Design the flag that tells a wafer arm's controller that its link is near a stop. It rides on the inner of two concentric shafts and must darken light barriers outside the outer one.

Origin: the shaft's axis, at the middle of the flag's seat.

- Seat: a flat 4 mm from the axis, 6 mm high, with an M2 thread 0.6 mm above the middle.
- The outer tube reaches from 7 to 10 mm radius. Its port is 8 mm high, centred on the seat, and open for 95° each way.
- Barriers: at 15.5 mm radius and ±71°. Their tops are at −4.0 mm, and their slots are 3 mm wide with floors at −7.9 mm.

The link works over ±65° and stops at ±69°. The beam must be clear within the working range and dark at the stop. No load but its own motion. We build 200 a year.

The flag has to leave through the port, pass over the barriers' bodies and then drop into their slots. That gives three parts in one milled piece: a root block, a thin arm and a vane.

The root is 4.5 mm wide and 5.9 mm high. It fits the 6 mm seat, which stops it from twisting on its single M2 screw, and it clears the port by about 1 mm above and below. It ends at 11.5 mm radius, outside the tube, where the screw's head can be reached. From there only a 1.5 mm arm goes on, low enough to pass under that head and 1 mm over the barriers.

The vane is 1.5 mm thick in the 3 mm slot and stops 1.2 mm above its floor. It is 2 mm wide, or 3.7° each way, so the beam goes dark at about 67° and is still dark at 69°.

The material is 6061-T6, anodised black against stray reflections.

The part in FreeCAD (millimetres):

```python
"""Swing flag. Reaches out through the spindle's port and over the light barriers, and dips a vane into them."""

import FreeCAD as App
import Part
from FreeCAD import Vector

RIGHT = Vector(1, 0, 0)
CLEARANCE = {2: 2.4, 3: 3.4, 4: 4.5, 5: 5.5, 6: 6.6}
FRICTION_T = 1
PINION_W = 6
THETA_W = 5
CLUTCH_Z = -84
CLUTCH_COLLAR = 11
PINION_Z = CLUTCH_Z + CLUTCH_COLLAR + FRICTION_T
THETA_GEAR_Z = PINION_Z + (PINION_W - THETA_W) / 2
THETA_HUB_H = 8.5
PORT_Z = -47
FLAG_R = 15.5
FLAG_D = 2
BOARD_T = 1.6
SWING_BOARD_Z = THETA_GEAR_Z + THETA_W + THETA_HUB_H
BARRIER_BASE = 1.5
FINGER_SEAT = 4
FINGER_END = 11.5
FINGER_W = 4.5
FINGER_H = 6
FINGER_PLAY = 0.1
FINGER_SCREW = 0.6
FINGER_ARM, VANE_T, VANE_GAP = 1.5, 1.5, 1.2  # the arm passes 1 over the light barriers, the vane 1.2 over their floors


def slab(x0, x1, y0, y1, z0, z1):
    return Part.makeBox(x1 - x0, y1 - y0, z1 - z0, Vector(x0, y0, z0))


VANE_Z = SWING_BOARD_Z + BOARD_T + BARRIER_BASE + VANE_GAP - PORT_Z

top, vane, end = (FINGER_H - FINGER_PLAY) / 2, FLAG_R - VANE_T / 2, FLAG_R + VANE_T / 2
half = [(FINGER_SEAT, FINGER_W / 2), (FINGER_END, FINGER_W / 2), (vane, FLAG_D / 2), (end, FLAG_D / 2)]
outline = [Vector(x, -y, -top) for x, y in half] + [Vector(x, y, -top) for x, y in half[::-1]]
flag = Part.Face(Part.makePolygon(outline + outline[:1])).extrude(Vector(0, 0, 2 * top))
flag = flag.cut(slab(FINGER_END, end, -FINGER_W, FINGER_W, FINGER_ARM - top, top))
flag = flag.fuse(slab(vane, end, -FLAG_D / 2, FLAG_D / 2, VANE_Z, -top)).removeSplitter()
flag = flag.cut(
    Part.makeCylinder(CLEARANCE[2] / 2, FINGER_END - FINGER_SEAT, Vector(FINGER_SEAT, 0, FINGER_SCREW), RIGHT)
)

result = flag
Part.show(result)
```
